The crossbeam of a travelling gantry rests on two columns. Under each end it needs a foot that joins it to the column and lets it be lifted off again.

Measure inward from the beam's end and sideways from its centreline. The beam is steel tube, 100 mm wide with a 4 mm wall. The column ends in a flat plate, 180 mm long and 200 wide, flush with the beam's end. M10 screws come up through slots in that plate at 32 and 145 in, 75 to each side. They reach 8 mm above it. On one of the two columns an 8 mm dowel stands at 112 in, 75 to one side; the other has none, so that its slots can take up the welded frame's width. Cables rise through a 40 mm hole at 40 in, on the centreline.

The joint carries 1,100 N of weight, and braking and an offset load tilt the beam with up to 250 N m about its length. Make 120 a year.

The screws stand 75 mm from the centreline, and the beam is only 50 mm wide each way. So the foot must be a plate that reaches out beyond the beam on both sides. I match the column's plate at 180 x 200 mm.

The tilting moment spreads over two pairs of screws 150 mm apart: 250 / 0.15 / 2 = 830 N a screw. Each pulls 25 mm outside the beam's wall. Even if only a 40 mm strip of a 10 mm plate resists, the stress is 830 x 25 / 667 = 31 N/mm².

The plate is laser cut from S235 and welded under the beam. The four M10 threads are in the plate itself, so the screws go in from below and no one has to hold a nut. The 10 mm thickness takes their full 8 mm.

Threads are tapped and the dowel hole is reamed after welding, because the heat would pull them out of place. The 40 mm cable hole is cut with the outline.

The part in build123d (millimetres):

```python
"""Beam foot. The origin is on the underside and the centreline, 82 in from the beam's end; x points out to that end, z up."""

from functools import cache
from build123d import *

UP = (0, 0, 1)


def pm(half, middle=0):
    return middle - half, middle + half


def grid(xs, ys):
    return [(x, y) for x in xs for y in ys]


def at(z, points):
    return [(x, y, z) for x, y in points]


COLUMN_T = 10
COLUMN_NECK = 100
CAP_X, CAP_BOLTS, CAP_DOWEL, CAP_WAY = (-98, 82), grid((-63, 50), pm(75)), (-30, 75), (42, 0)
WAY_D = 40


def rectangle(x, y):
    """Corners, clockwise from the lower left."""
    return [(x[0], y[0]), (x[0], y[1]), (x[1], y[1]), (x[1], y[0])]


def plate(outline, t, corner=0, plane=Plane.XY, mode=Mode.ADD):
    with BuildSketch(plane) as sketch:
        Polygon(*outline, align=None)
        if corner:
            fillet(sketch.vertices(), corner)
    extrude(sketch.sketch, t, dir=plane.z_dir, mode=mode)


def turned(profile, points=((0, 0, 0),), way=UP, mode=Mode.ADD):
    """A profile of (radius, length) revolved about an axis that runs from each point along way."""
    with BuildSketch(Plane.XZ) as sketch:
        Polygon(*profile, align=None)
    body = revolve(sketch.sketch, Axis.Z, mode=Mode.PRIVATE)
    with Locations(*(Plane(point, z_dir=way).location for point in points)):
        add(body, mode=mode)


def bosses(d, points, length, way=UP, mode=Mode.ADD):
    turned(rectangle((0, d / 2), (0, length)), points, way, mode)


def holes(d, points, depth, way=UP):
    bosses(d, points, depth, way, Mode.SUBTRACT)


def joint_plate(dowel_hole, way):
    plate(rectangle(CAP_X, pm(COLUMN_NECK)), COLUMN_T, 4)
    holes(dowel_hole, at(0, [CAP_DOWEL]), COLUMN_T)
    holes(way, at(0, [CAP_WAY]), COLUMN_T)  # cable way


@cache
def make_beam_foot():
    with BuildPart() as part:
        joint_plate(8, WAY_D)
        holes(10, at(0, CAP_BOLTS), COLUMN_T)
    return part.part


result = make_beam_foot()
```
